- Guards a flat servo lead where it leaves a metal case, and keeps tugs away from the solder joints.
- The lead has three round cores side by side, 1.25 each, so 3.75 x 1.25.
- Measured inward from the case's outer face: the wall is 2.3 thick, with a rectangular notch of 2.5 x 5.0. The notch is open at a seam until a second case section closes it.
- Inside, a circuit board begins at 3.6. The room is 6.8 wide, but its upright corners are rounded to a radius of 2.1, so the wall's inner face is flat over only the middle 2.6.
- Outside, up to 5 mm is free.
- It needn't seal; the place is dry.
- 4,000 a year.

The part has to grip the cores, fill the notch and stay put without glue, which calls for a soft material. Injection-moulded TPE does it in one piece.

- The neck is 2.7 x 5.2, so the notch squeezes it by 0.2 each way when the case closes. It is 2.35 long for the 2.3 wall, since the room's rounded corners thicken the wall by 0.05 at the ears' edges.
- The passage is 3.6 x 1.1, 0.15 smaller than the lead, and the squeezed neck presses on it further.
- Outside, a flange of 4.6 x 6 stops it from being pushed in. Inside, ears 3.5 wide catch behind the wall by 0.5 on each side when the lead is pulled. They end at 3.15, clear of the board.
- A tapered boot, 1.6 long, keeps the lead from bending sharply over the flange.

The mould parts on the middle plane, where the boot's narrow sides rise to a low ridge. A blade drawn out from the boot's end forms the passage.

CAD program (CadQuery, mm):

```python
"""Grommet. Along x, with the case's wall at x = 0."""

import cadquery as cq

WIDTH = 25
THICK = 8
BAY_LEFT = -10.2
CORE_D = 1.25
NECK_WIDE, NECK_HIGH, EAR_WIDE, EAR_HIGH, EAR_THICK = 2.5, 5, 3.5, 4, 0.8
NECK_SQUEEZE, CORE_GRIP = 0.2, 0.15  # the notch squeezes the neck, and the neck the lead
NECK_LONG = BAY_LEFT + WIDTH / 2 + 0.05
FLANGE_WIDE, FLANGE_HIGH, FLANGE_THICK, FLANGE_R = 4.6, 6, 1.2, 1
FLANGE_BLEND, FLANGE_BACK_BLEND = 0.5, 0.3
BOOT_WIDE, BOOT_HIGH, BOOT_LONG, BOOT_R, BOOT_TAPER, BOOT_RIDGE = 3, 4.8, 1.6, 0.4, 9, 0.1

flange = (
    cq.Workplane("YZ")
    .rect(FLANGE_WIDE, FLANGE_HIGH)
    .extrude(-FLANGE_THICK)
    .edges("|X")
    .fillet(FLANGE_R)
    .faces("<X")
    .edges()
    .fillet(FLANGE_BLEND)
    .faces(">X")
    .edges()
    .fillet(FLANGE_BACK_BLEND)
)

# The boot's narrow sides rise to a ridge at the mould's seam
half = [(BOOT_WIDE / 2, BOOT_HIGH / 2), (0, BOOT_HIGH / 2 + BOOT_RIDGE), (-BOOT_WIDE / 2, BOOT_HIGH / 2)]
boot_profile = (
    cq.Sketch()
    .polygon([*half, *[(-y, -z) for y, z in half], half[0]])
    .vertices("<X or >X")
    .fillet(BOOT_R)
    .reset()
)
boot = (
    cq.Workplane("YZ")
    .workplane(offset=-FLANGE_THICK)
    .placeSketch(boot_profile)
    .extrude(-BOOT_LONG, taper=BOOT_TAPER)
)

# Neck, and the ears that catch inside the wall
neck = (
    cq.Workplane("YZ")
    .rect(NECK_WIDE + NECK_SQUEEZE, NECK_HIGH + NECK_SQUEEZE)
    .extrude(NECK_LONG + EAR_THICK)
)
ears = cq.Workplane("YZ").workplane(offset=NECK_LONG).rect(EAR_WIDE, EAR_HIGH).extrude(EAR_THICK)

lead_passage = (
    cq.Workplane("YZ")
    .slot2D(3 * CORE_D - CORE_GRIP, CORE_D - CORE_GRIP, 90)
    .extrude(THICK, both=True)
)

result = flange.union(boot).union(neck).union(ears).cut(lead_passage)
```
